A drone's battery tray needs a support under the rear end of its packs, resting on the belly of the pod. The tray is 3 mm thick and 140 mm wide, with its underside 154 mm above the ground. At this station, y -190 from the rotors' midpoint, the inside of the belly is at 122 mm on the centreline and curves up to a width of about 156 mm at the tray. A strip 12 mm wide and 6 mm high runs along the belly's centreline, and a flat sensor lead 5 mm wide passes fore and aft at a height of 141 mm. In a 4 g pull-up the support takes 77 N straight down. The yearly need is 120, and the space is dry.

The load is light and runs straight down into the belly, so one upright plate is enough: 3 mm birch plywood, laser-cut. It fills the whole section under the tray. That spreads the 77 N over 140 mm of tray, only 0.2 MPa, and passes it into the shell along a long curved bond instead of at one point.

A tab 16 mm wide stands up 3 mm at the centre and enters a slot in the tray. It sets the former's place while the glue cures and ends flush, so nothing digs into the packs.

The bottom has a notch 12.15 mm wide for the belly strip. Above it a 30 × 8 mm slot passes the sensor's lead, with room to thread it after bonding.

The part in OpenSCAD (millimetres):

```openscad
// Tray former. It carries the tray under the packs' rear end.
//
// Drawn flat: x runs across the pod from its middle, y is the height above the ground, and z points to the nose.
// The front face, at z = 3, stands at the station y -190.

$fn = 96;
eps = 0.01;

PLY = 3;
SLOT_PLAY = 0.15;
DRAFT = tan(3);  // each shell leans away from its parting, so that it leaves its pattern
POD_WALL = 1.2;

// the pod's section at the former's station
half = 89.89;  // half width
belly = 121;
mid = 205;  // height of the widest line
below = 2.8;  // fullness below the widest line

TRAY_Z = 154;
TAB = 16;
BATTEN = [12, 6];  // rigid foam behind the shells' seam, which laps each half by 6
KEEL_RUN = 141;

// Height of the pod's belly at a place across it, so far inside its skin.
function pod_height(x, wall = 0) =
    mid - (mid - belly - wall - DRAFT * abs(x))
        * pow(max(0, 1 - pow(abs(x) / (half - wall), below)), 1 / below);

// The pod's section below its widest line, so far inside its skin.
module pod_outline(wall = POD_WALL + 0.02) {
    polygon([
        for (turn = [-90:90])
            let (x = sign(turn) * (half - wall) * pow(abs(sin(turn)), 2 / below))
            [x, pod_height(x, wall)]
    ]);
}

module slot_overall(length, width) {
    hull()
        for (side = [-1, 1])
            translate([side * (length - width) / 2, 0])
                circle(d = width);
}

// A notch for the front batten, and over it a slot for the airspeed sensor's lead.
module keel_holes() {
    translate([0, pod_height(BATTEN[0] / 2, POD_WALL)])
        square([BATTEN[0] + SLOT_PLAY, 2 * BATTEN[1] + 0.6], center = true);
    translate([0, KEEL_RUN])
        slot_overall(30, 8);
}

linear_extrude(PLY)
    difference() {
        union() {
            intersection() {
                pod_outline();
                translate([-half, belly - eps])
                    square([2 * half, TRAY_Z - belly + eps]);
            }
            translate([0, TRAY_Z])
                square([TAB, 2 * PLY], center = true);
        }
        keel_holes();
    }
```
